- Needed: 2,400 a year, to close the outer end of a vacuum pump's first stage and hold the shaft's rear bush.
- Datum: shaft axis and the cylinder's end face; positions (right, up) seen from the motor.
- Openings in that iron face: bore 88 at (−3, −5.2); intake, 18 across at (−44, 50) and 16 wide from there into the bore; gas passage, 12 wide, from (41.6, 24) into the bore.
- Bush: 26 outside, 23 long; 420 N (half of 1.5 bar on a rotor of 76 × 74). It takes oil 16 from the face, from a duct at (0, 51), and drains at 7 into the gas passage. The shaft ends at 23.5.
- M8 bolts: (±42, −46), (−15, 55), (40, 54). M6 screws: (24, 56), (−12, −60). Dowels 6, fixed in the cylinder: (12, 56), (−27, −55).
- Surroundings: oil up to 90 °C, its level between 12 below and 41 above the shaft.

Part of this joint lies above the oil, so oil alone can't seal it. A groove 3.3 wide and 1.9 deep runs round the bore and both gas openings, at least 2.5 outside them. A 2.5 cord is squeezed by 0.6 in it, or 24%.

The plate is sand-cast in iron, like the cylinder it must grow with, and its face is ground. It is 13.5 thick; only a boss of 40 reaches 30 deep, for the bush. The bush's feed lies 16 from the face, behind the plate, so a 15 wide rib carries that drilling.

The pocket is 26 deep and the shaft ends at 23.5. A 3 mm hole leads down from the room behind it, so oil returns to the sump and doesn't push on the shaft.

One dowel has a hole of 6.02. The other has a slot 7 long that points at the first: it stops the plate from turning and takes up an error in the dowels' distance.

CAD program (CadQuery, mm):

```python
"""End plate."""

import cadquery as cq
from math import cos, radians, sin, tan

CLEAR = {3: 3.4, 4: 4.5, 5: 5.5, 6: 6.6, 8: 9}


def polar(r, angle, centre=(0, 0)):
    """A place (x, y) at an angle from the top, in the sense in which the rotors turn."""
    return centre[0] - r * sin(radians(angle)), centre[1] + r * cos(radians(angle))


def pair(*spots):
    return [(side * a, b) for a, b in spots for side in (-1, 1)]


HEAD_HOLE = 11
GROOVE_W = 3.3
GROOVE_H = 1.9
BORE_D = 88
ROTOR_D = 76
SEAL_GAP = 0.04
OFFSET = (BORE_D - ROTOR_D) / 2 - SEAL_GAP
TRANSFER_ANGLE, SEAL_TURN = -60, 30  # the passage lies before the long stage's sealing line, and behind the short one's
LONG_CENTRE, SHORT_CENTRE = polar(-OFFSET, TRANSFER_ANGLE + SEAL_TURN), polar(-OFFSET, TRANSFER_ANGLE - SEAL_TURN)
END_T = 11
END_SINK = 2.5
END_BOSS = 30
END_RIB = 23
END_POCKET = 26
BUSH_D = 26
JOURNAL = 20
BUSH_DRAIN, BUSH_FEED = 7, 16  # from the long stage; the drain leads the oil to the short stage, which takes the air out of it
OIL_HOLE = 3
TIE_BOLTS = [*pair((42, -46)), (-15, 55), (40, 54)]
DOWELS = [(12, 56), (-27, -55)]
DOWEL_D = 6
DOWEL_SLIP, DOWEL_SLOT = DOWEL_D + 0.02, 7  # the end plate slips onto one dowel, and has a slot for the other
STACK_SCREWS = [(24, 56), (-12, -60)]
MODULE_TOP = 65
DUCT_THREAD = 10
GALLERY = (-44, 50)
GALLERY_D = 18
CORD_LAND = 2.5
INTAKE = [GALLERY, (GALLERY[0] / 2, GALLERY[1] / 2)]
TRANSFER, TRANSFER_D = polar(48, TRANSFER_ANGLE), 12
LONG_OUTLET = [TRANSFER, polar(33, TRANSFER_ANGLE)]
VALVE_FACE = 57
VALVE_Z = -26
OIL_DUCT = (0, 51)
DUCT_D = 5
DUCT_R = 60
DUCT_SEAT = 8
DUCT_SINK = 12


def slot(a, b, width, depth):
    """A slot from one place to another, down from the face."""
    a, b = cq.Vector(a), cq.Vector(b)
    plane = cq.Plane(origin=(a + b) * 0.5, xDir=b - a, normal=(0, 0, 1))
    return cq.Workplane(plane).slot2D((b - a).Length + width, width).extrude(-depth)


def outline(body, *offsets):
    """The outer wire of a body's top face, offset by one amount after the other."""
    wire = body.faces(">Z").val().outerWire()
    for amount in offsets:
        wire = wire.offset2D(amount)[0]
    return wire


def module_outline():
    body = (
        cq.Workplane("XY")
        .polyline([(0, VALVE_Z - 11), (VALVE_FACE + 3, VALVE_Z - 11), (VALVE_FACE + 3, 51), (45, MODULE_TOP), (-36, MODULE_TOP), (-36, 0)])
        .close()
        .extrude(-1)
    )
    for spots, r in (([LONG_CENTRE], BORE_D / 2 + 10), ([SHORT_CENTRE], BORE_D / 2 + 7), ([GALLERY], GALLERY_D / 2 + 10), (TIE_BOLTS[:2], 10.5),
                     ([DOWELS[1], STACK_SCREWS[1]], 8.5)):
        for spot in spots:
            body = body.union(cq.Workplane("XY").center(*spot).circle(r).extrude(-1))
    return outline(body, 4, -4)


def end_track():
    """A cord runs round the long stage and its ports."""
    body = (
        cq.Workplane("XY")
        .center(*LONG_CENTRE)
        .circle(BORE_D / 2)
        .extrude(-1)
        .union(slot(*INTAKE, GALLERY_D, 1))
        .union(slot(*LONG_OUTLET, TRANSFER_D, 1))
    )
    return outline(body, CORD_LAND + GROOVE_W / 2 + 5, -5)


def cord_groove(track):
    edges = [track.offset2D(side * GROOVE_W / 2)[0] for side in (1, -1)]
    return cq.Workplane("XY").newObject(edges).toPending().extrude(-GROOVE_H)


def oil_way(body, angle, z):
    """A drilling to the seat of a bush, with a thread for its plug."""
    mouth = cq.Plane(origin=(*polar(DUCT_R, angle), z), normal=(*polar(1, angle), 0))
    seat = cq.Solid.makeCone(DUCT_SEAT / 2, DUCT_SEAT / 2 - tan(radians(59)), 1, mouth.origin, mouth.zDir * -1)
    return (
        body.cut(cq.Workplane(mouth).circle(DUCT_SEAT / 2).extrude(DUCT_SINK))
        .cut(cq.Workplane(obj=seat))
        .cut(cq.Workplane(mouth).circle(3).extrude(-DUCT_THREAD))
        .cut(cq.Workplane(mouth).circle(DUCT_D / 2).extrude(JOURNAL / 2 - DUCT_R))
    )


def end_plate_casting():
    """Drawn with its back upwards, then mirrored to lie below the face."""
    plate = cq.Workplane("XY").newObject([module_outline()]).toPending().extrude(END_T + END_SINK, taper=1.2)
    boss = cq.Workplane("XY", origin=(0, 0, END_T)).circle((BUSH_D + 14) / 2).extrude(END_BOSS - END_T, taper=3)
    rib = (
        cq.Workplane("XY", origin=(0, (MODULE_TOP - 1) / 2, END_T))
        .placeSketch(cq.Sketch().rect(15, MODULE_TOP - 1).vertices().fillet(2))
        .extrude(END_RIB - END_T, taper=2)
    )
    return plate.union(boss).union(rib).mirror("XY")


END_VENT = OIL_HOLE / 2 - END_POCKET  # lets the bush's oil back to the sump


def dowel_slot():
    """It points at the other dowel: it keeps the plate from turning, and takes up an error in the dowels' distance."""
    way = (cq.Vector(DOWELS[0]) - cq.Vector(DOWELS[1])).normalized()
    return [cq.Vector(DOWELS[1]) + way * (side * (DOWEL_SLOT - DOWEL_SLIP) / 2) for side in (-1, 1)]


def holes(spots, d, depth, z=0):
    """Holes down from a level."""
    return cq.Workplane("XY", origin=(0, 0, z)).pushPoints(spots).circle(d / 2).extrude(-depth)


part = end_plate_casting()
part = part.cut(holes([(0, 0)], BUSH_D, END_POCKET))
part = part.cut(cord_groove(end_track()))
for spots, d in ((TIE_BOLTS, CLEAR[8]), (STACK_SCREWS, CLEAR[6]), (DOWELS[:1], DOWEL_SLIP)):
    part = part.cut(holes(spots, d, END_T + END_SINK))
part = part.cut(slot(*dowel_slot(), DOWEL_SLIP, END_T + END_SINK))
part = part.cut(holes(TIE_BOLTS, 15, END_SINK, -END_T))
part = part.cut(holes(STACK_SCREWS, HEAD_HOLE, END_SINK, -END_T))
part = part.cut(holes([OIL_DUCT], DUCT_D, BUSH_FEED))
part = part.cut(holes([TRANSFER], DUCT_D, BUSH_DRAIN))
part = oil_way(part, 0, -BUSH_FEED)
part = oil_way(part, TRANSFER_ANGLE, -BUSH_DRAIN)
part = part.cut(cq.Workplane("XZ").center(0, END_VENT).circle(OIL_HOLE / 2).extrude(BUSH_D))

result = part
```
